Two of these tie a toy's gearbox to its frame, one on each flank, so 200,000 a year. From the output shaft's axis: a 6.2 mm shaft turns through the middle, and four wedge-shaped pegs on the gearbox, 3 mm high and centred at 0, 90, 180 and 270 degrees, reach from 4.65 to 8.6 mm out and are 5.4 mm wide at their outer end. The pegs pass the gearbox's reaction, up to 72 N mm. Four frame rods of our thick gauge (6.2 mm, neck 4.9 mm centred 3 mm from the end) leave at 0, 45, 90 and 180 degrees, with their end faces 10.1 mm from the axis, and snap in sideways. Our connectors of this gauge are 6.15 mm thick. Their sockets also grip a rod laid crosswise, with their ribs in two of the four flutes along it. A 9.3 mm spacer runs against the outer face. Children of seven build it, and may fit it either face inward and at any turn. Nobody trims mouldings by hand.

A child may put this on at any turn, so it gets a socket every 45 degrees, eight in all, and eight equal windows round the hub. The pegs enter every other window, at any of the eight turns, with about 0.1 mm to spare. At 72 N mm they push with roughly 11 N in all, at 6.6 mm radius.

It is moulded in acetal, since the jaws must spring. The hub's bore is 6.4 mm, for 0.2 mm of play on the shaft. In each socket one jaw keeps its upper lip and the other its lower, so nothing there is undercut and the mould draws straight.

Either face may lie on the gearbox or carry the spacer, so a gate mark must not stand proud. The pin gate sits in a pocket 3 mm across and 0.6 mm deep, in a spoke between two windows. The pocket starts 5.1 mm from the axis, outside the spacer's 4.65 mm radius. This takes a three-plate mould, but no trimming.

The model, in FreeCAD:

```python
"""Motor mount. The gate's vestige is sunk in a pocket, so that either face can lie on the case or bear a spacer."""

import math
import FreeCAD as App
import Part
from FreeCAD import Vector

ROD, RIB, NECK, THICK = 6.2, 1.8, 4.9, 6.15
SEAT, JAW, CROSS, WALL = 10.1, 8.5, 3, 1.4
GAP, LIP = (5.3, 5.1), 0.35
PLAY, EASE = 0.2, 0.05  # running or slip fit; room on each side in a seat
PINCH, HUG = 0.08, 0.03  # the ribs' grip on a crosswise rod; each groove's on a rod's end, which can still turn
LEAST_DRAFT = 0.6
GATE_POCKET_AT, GATE_POCKET_D, GATE_POCKET = 6.6, 3, 0.6  # in one spoke of a mount
HALF_WIDTH = ROD / 2 + EASE + WALL

ORIGIN, X, Z = Vector(0, 0, 0), Vector(1, 0, 0), Vector(0, 0, 1)


def both_sides(points):
    return [*((x, -y) for x, y in points), *points[::-1]]


def polygon_face(points, z=0):
    return Part.Face(Part.makePolygon([Vector(x, y, z) for x, y in [*points, points[0]]]))


def fillet_upright(solid, radius):
    return solid.makeFillet(radius, [e for e in solid.Edges if e.BoundBox.ZLength > THICK / 2])


def neck(radius, oversize=PINCH):
    """Two points of a rod's neck or a socket's rib. Their 45 degree flanks also fit a flute."""
    half = radius - RIB / math.sqrt(2) + oversize / 2
    return (CROSS - half, radius), (CROSS + half, radius)


def slab():
    """The mount's outline at full thickness, drafted from its underside."""
    length, width = SEAT + JAW, HALF_WIDTH
    inset = THICK * math.tan(math.radians(LEAST_DRAFT))
    # a wedge narrows along y, so it is turned upright
    bar = Part.makeWedge(
        -length, -THICK / 2, -width, -width + inset, -length + inset,
        length, THICK / 2, width, width - inset, length - inset,
    ).rotated(ORIGIN, X, 90)
    bar = fillet_upright(bar, 2 * WALL / 3)
    return bar.multiFuse([bar.rotated(ORIGIN, Z, angle) for angle in (45, 90, 135)]).removeSplitter()


def socket():
    """The room in a socket, from its end wall: flange pocket, ribs, grooved jaws and lead-in. The ribs slope, so that a crosswise rod spreads them far from their root."""
    pocket, groove, mouth, (inner, outer) = ROD / 2 + EASE, ROD / 2 - HUG, ROD / 2 - LIP, GAP
    side = [(0, pocket), neck(pocket)[0], neck(inner / 2)[0], neck(outer / 2)[1], neck(mouth)[1], (JAW - WALL, mouth), (JAW, pocket)]
    room = polygon_face(both_sides(side), -THICK / 2).extrude(Vector(0, 0, THICK))
    grooves = polygon_face(
        [(CROSS, 0), (JAW, 0), (JAW, groove), neck(groove)[1], neck(NECK / 2)[1]]
    ).revolve(ORIGIN, X, 360)
    # one jaw keeps its upper lip and the other its lower, so that the mould draws straight
    start = neck(mouth)[1][0]
    relief = Part.makeBox(JAW - start, groove, THICK / 2, Vector(start, 0, 0))
    return room.fuse(grooves).fuse(relief).fuse(relief.rotated(ORIGIN, X, 180)).removeSplitter()


def window():
    """The opening between two spokes, behind a socket's end wall."""
    spoke = math.radians(22.5)
    inner = spoke - math.asin(WALL / 2 / HALF_WIDTH)
    x, y = HALF_WIDTH * math.cos(inner), HALF_WIDTH * math.sin(inner)
    end = SEAT - WALL
    end_y = end * math.tan(spoke) - WALL / 2 / math.cos(spoke)
    a, b, c, d = (Vector(*point, -THICK) for point in ((x, -y), (end, -end_y), (end, end_y), (x, y)))
    outline = Part.Wire([
        Part.LineSegment(a, b).toShape(),
        Part.LineSegment(b, c).toShape(),
        Part.LineSegment(c, d).toShape(),
        Part.Arc(d, Vector(HALF_WIDTH, 0, -THICK), a).toShape(),
    ])
    return fillet_upright(Part.Face(outline).extrude(Vector(0, 0, 2 * THICK)), WALL / 3)


part = slab().cut(Part.makeCylinder((ROD + PLAY) / 2, 2 * THICK, Vector(0, 0, -THICK)))

opening = window()
room = socket().translated(Vector(SEAT, 0, 0))
for angle in range(0, 360, 45):
    part = part.cut(opening.rotated(ORIGIN, Z, angle))
    part = part.cut(room.rotated(ORIGIN, Z, angle))

gate_pocket = Part.makeCylinder(
    GATE_POCKET_D / 2, GATE_POCKET, Vector(GATE_POCKET_AT, 0, THICK / 2 - GATE_POCKET)
).rotated(ORIGIN, Z, 22.5)

result = part.cut(gate_pocket).removeSplitter()
Part.show(result)
```
